The tail rotor's pitch on a model helicopter is set by a rod running along under the boom. A lever must turn that fore-and-aft movement into a sideways one.

Datum: the pivot axis, upright, at the underside of its fixed bracket. An M3 screw hangs from the bracket as the pivot.

- Output: a 4.8 mm ball, 18 mm aft of the pivot and 3.1 mm below the datum. Its stud is upright within 2° and carries the ball at its lower end. The lever moves it 5.6 mm each way sideways, and it must be free to shift a little up and down.
- Input: an M2.5 ball stud with a 6 mm stem, screwed in from below, 23.5 mm to the left of the pivot. Its ball's centre stands 3.8 mm from its seat and lies 10.3 mm below the datum.
- Rod force: 21 N. Play here makes the tail wander.
- Nothing may rise above the datum.
- 2,000 a year.

Play is the main enemy, so the lever turns on two 3 x 6 x 2.5 mm ball bearings. With a 1 mm spacer between them they make a hub 6 mm high, and a 0.5 mm shim keeps it off the bracket.

The input arm is 4 mm thick and ends in a boss 6 mm high, which gives the ball stud its full thread and stays under the datum.

The output end is a ring, 7.4 mm outside, reamed to 4.9 mm. A straight bore holds the 4.8 mm ball sideways to within 0.1 mm but lets it shift up and down. That 0.1 mm is the largest play in the lever, just under 1% of the ball's 11.2 mm travel.

Leverage raises 21 N at the rod to 21 × 23.5 / 18 = 27 N at the output ball. The thinnest place is the ring's wall, 1.25 mm thick and 3 mm high. Where it meets its arm it carries about half of 27 N × its 3.1 mm mean radius, or 42 N mm, and 42 / (3 × 1.25² / 6) is roughly 54 MPa. The output arm beside the hub, 2.2 mm thick and about 6 mm wide, sees roughly 28 MPa. Glass-filled nylon, good for some 100 MPa even when moist, takes both and stays stiff.

The mould parts at the underside of the input arm and steps up to the ring, and each half forms one bearing seat. The ring's bore and the stud's thread are finished in a jig.

The part in build123d (millimetres):

```python
"""Bellcrank. About its pivot, lying as in the helicopter, x forward and y to the left: the ring for the output ball aft, the rod's arm under the boom.
z = 0 is the underside of the hub, 6.5 mm below the datum."""

import math
from collections import namedtuple
from build123d import *

DRAFT = 0.6
TIGHT = 0.06
LEAD_IN = 0.4
Z = Vector(0, 0, 1)
PITCH = {2.5: 0.45, 3: 0.5, 4: 0.7, 5: 0.8, 7: 0.5}  # ISO threads; M7 is fine, the others coarse
BOOM_Z = 158
BALL = 4.8
STAND_OFF = 3.8
STUD_THREAD = 6
RING = (7.4, 2.6)
LEVER = 4
SMALL_BEARING = (3, 6, 2.5)
RING_Y = 23.5
RING_BOSS = 12
CRANK_ARM, CRANK_Z, CRANK_HUB, RING_LEAN = 18, 138.8, 6, 1.5  # RING_LEAN: degrees that the output ball's stud leans at mid travel; at full travel it leans about as far the other way


def at(origin, z_dir=Z, x_dir=None):
    return Plane(origin=origin, x_dir=x_dir, z_dir=z_dir).location


def polar(r, angle):
    return r * math.cos(math.radians(angle)), r * math.sin(math.radians(angle))


def closed(runs):
    """A face from corners given as (start, middle of the arc or None, end), joined by straight lines."""
    edges = []
    for (a, m, b), following in zip(runs, runs[1:] + runs[:1]):
        if m is not None:
            edges.append(Edge.make_three_point_arc(a, m, b))
        if (following[0] - b).length > 1e-6:
            edges.append(Edge.make_line(b, following[0]))
    face = Face(Wire(edges))
    return face if face.normal_at().Z > 0 else Face(Wire([e.reversed() for e in edges[::-1]]))


def outline(*corners):
    """A polygon of (x, y) or (x, y, corner radius); radii shrink where a side is too short for them."""
    points, n, runs = [Vector(c[0], c[1]) for c in corners], len(corners), []
    ways = [((points[k - 1] - p).normalized(), (points[(k + 1) % n] - p).normalized()) for k, p in enumerate(points)]
    halves = [math.radians(u.get_angle(v)) / 2 for u, v in ways]
    legs = [c[2] / math.tan(half) if len(c) > 2 else 0 for c, half in zip(corners, halves)]
    for k, (p, (u, v), half) in enumerate(zip(points, ways, halves)):
        leg = legs[k] and legs[k] * min(1, *((points[j] - p).length / (legs[k] + legs[j]) for j in (k - 1, (k + 1) % n)))
        middle = p + (u + v).normalized() * (leg * (1 - math.sin(half)) / math.cos(half)) if leg else None
        runs.append((p + u * leg, middle, p + v * leg))
    return closed(runs)


def around(*circles):
    """A string drawn anticlockwise round circles (x, y, r); it passes a negative radius on the other side."""
    normals = [math.degrees(math.atan2(b[1] - a[1], b[0] - a[0]) - math.acos((a[2] - b[2]) / math.dist(a[:2], b[:2]))) for a, b in zip(circles, circles[1:] + circles[:1])]
    runs = []
    for k, (x, y, r) in enumerate(circles):
        first = normals[k - 1]
        turn = (normals[k] - first) % 360 if r > 0 else -((first - normals[k]) % 360)
        a, m, b = (Vector(x, y) + Vector(polar(r, first + turn * f)) for f in (0, 0.5, 1))
        runs.append((a, m if r else None, b))
    return closed(runs)


def disc(x, y, d):
    return Pos(x, y) * Face(Wire.make_circle(d / 2))


def drafted(face, height, angle=DRAFT):
    """A face extruded along its normal (against it, for a negative height), narrowing by the draft."""
    way = face.normal_at() * math.copysign(1, height)
    prism = Solid.extrude(face, way * abs(height))
    return prism.draft([f for f in prism.faces() if abs(f.normal_at().dot(way)) < 0.1], Plane(face.center(), z_dir=way), angle)


def rise(face, height, mode=Mode.ADD, angle=DRAFT):
    add(drafted(face, height, angle), mode=mode)


def spin(*profile, where=Location(), mode=Mode.ADD):
    """Revolves corners (r, z) about the z axis of a place."""
    revolve(where * (Plane.XZ * outline(*profile)), Axis(where), mode=mode)


Jig = namedtuple("Jig", "at along d depth thread sink", defaults=[0, 0])  # thread: its length, in a hole of thread size d; sink: depth of its countersink


def drill(holes):
    for h in holes:
        r = round(h.d - PITCH[h.d], 2) / 2 if h.thread else h.d / 2
        mouth = [(h.d / 2, -1), (h.d / 2, h.thread), (r, h.thread)] if h.thread else [(r + h.sink, -1), (r + h.sink, 0), (r, h.sink)] if h.sink else [(r, -1)]
        spin((0, -1), *mouth, (r, h.depth), (0, h.depth + 0.6 * r), where=at(h.at, h.along), mode=Mode.SUBTRACT)


def tapped(start, along, d, length):
    return Jig(tuple(start), tuple(along), d, round(length + 1.5 * PITCH[d] + 0.2, 1), length)


def bearing_pair(bearing, foot, top):
    """Two seats with lead-ins, one at each end of a hub along z."""
    seat, wide = (bearing[1] - TIGHT) / 2, bearing[2]
    spin((0, foot), (seat + LEAD_IN, foot), (seat, foot + LEAD_IN), (seat, foot + wide), (seat - 0.5, foot + wide), (seat - 0.5, top - wide), (seat, top - wide),
         (seat, top - LEAD_IN), (seat + LEAD_IN, top), (0, top), mode=Mode.SUBTRACT)


RING_BALL = polar(RING_BOSS + STAND_OFF, -90 - RING_LEAN)
CRANK_FOOT = CRANK_Z - BOOM_Z
CRANK_SOCKET = RING_BALL[1] - CRANK_FOOT
CRANK_HOLES = [tapped((0, RING_Y, 0), Z, 2.5, STUD_THREAD + 1), Jig((-CRANK_ARM, 0, CRANK_SOCKET - 1.5), (0, 0, 1), BALL + 0.1, 3.5)]
moulded = False

socket = CRANK_SOCKET
with BuildPart() as crank:
    rise(around((0, 0, 4), (0, RING_Y, 2.9)), LEVER)
    rise(Pos(0, 0, LEVER) * disc(0, RING_Y, 5.4), STUD_THREAD - LEVER)
    extrude(Pos(0, 0, socket - 1.1) * outline((0, -3.4), (0, 3.4), (3 - CRANK_ARM, 2), (3 - CRANK_ARM, -2)), 2.2)
    rise(disc(0, 0, 9.4), CRANK_HUB)
    with Locations((-CRANK_ARM, 0, socket)):
        Cylinder(RING[0] / 2, 3)
        Hole(BALL / 2 - 0.3)
    bearing_pair(SMALL_BEARING, 0, CRANK_HUB)
    if not moulded:
        drill(CRANK_HOLES)

result = crank.part
```
